A brass gear in a small torque limiter slips between two of these washers, while the washers turn with the shaft. The shaft is 3.97 mm in diameter with a flat 1.6 mm from its axis. On each side the gear offers a flat face that begins at 8 mm diameter and runs out past 16 mm. One washer fills a 0.5 mm space between the gear and a pinion end; the other is pushed by a spring of 5.8 mm outside diameter. The spring force is 12 N, greased friction is about 0.13, and the pair must slip at 16 N mm. A neighbouring pinion limits the outside to 16 mm. Forty a year are needed, for a place where damp air can reach.

The outside diameter sets the slip torque. Two faces at 12 N with friction of 0.133 need a mean radius of 16 / (2 × 0.133 × 12) = 5 mm. With contact starting at 8 mm diameter, the washer must end at 12 mm.

The hole is 4.1 mm with a flat 1.7 mm from centre, which leaves 0.1 mm at the flat, so the washer slides along the shaft and follows the gear as it wears. Each washer carries half the torque, 8 N mm, or about 7 N at the end of the flat.

Stainless 304 sheet of 0.5 mm fits the space, resists damp and has a smooth rolled face ready for rubbing. The laser cuts the keyed hole before the rim, while the sheet still holds the piece. Tumbling then removes the burr, which would otherwise score the brass.

CAD program (FreeCAD, mm):

```python
"""Clutch washer."""

import FreeCAD as App
import Part
from FreeCAD import Vector

CLUTCH_WASHER = (4.1, 12, 0.5)
CLUTCH_FLAT, CLUTCH_FLAT_PLAY = 1.6, 0.1  # from the axis of the shaft


def keyed_hole(d, flat, depth):
    """A round hole with a flat on X."""
    hole = Part.makeCylinder(d / 2, depth)
    return hole.cut(Part.makeBox(d, d, depth, Vector(flat, -d / 2, 0)))


bore, outside, thick = CLUTCH_WASHER
washer = Part.makeCylinder(outside / 2, thick)
washer = washer.cut(keyed_hole(bore, CLUTCH_FLAT + CLUTCH_FLAT_PLAY, thick))

result = washer.removeSplitter()
Part.show(result)
```
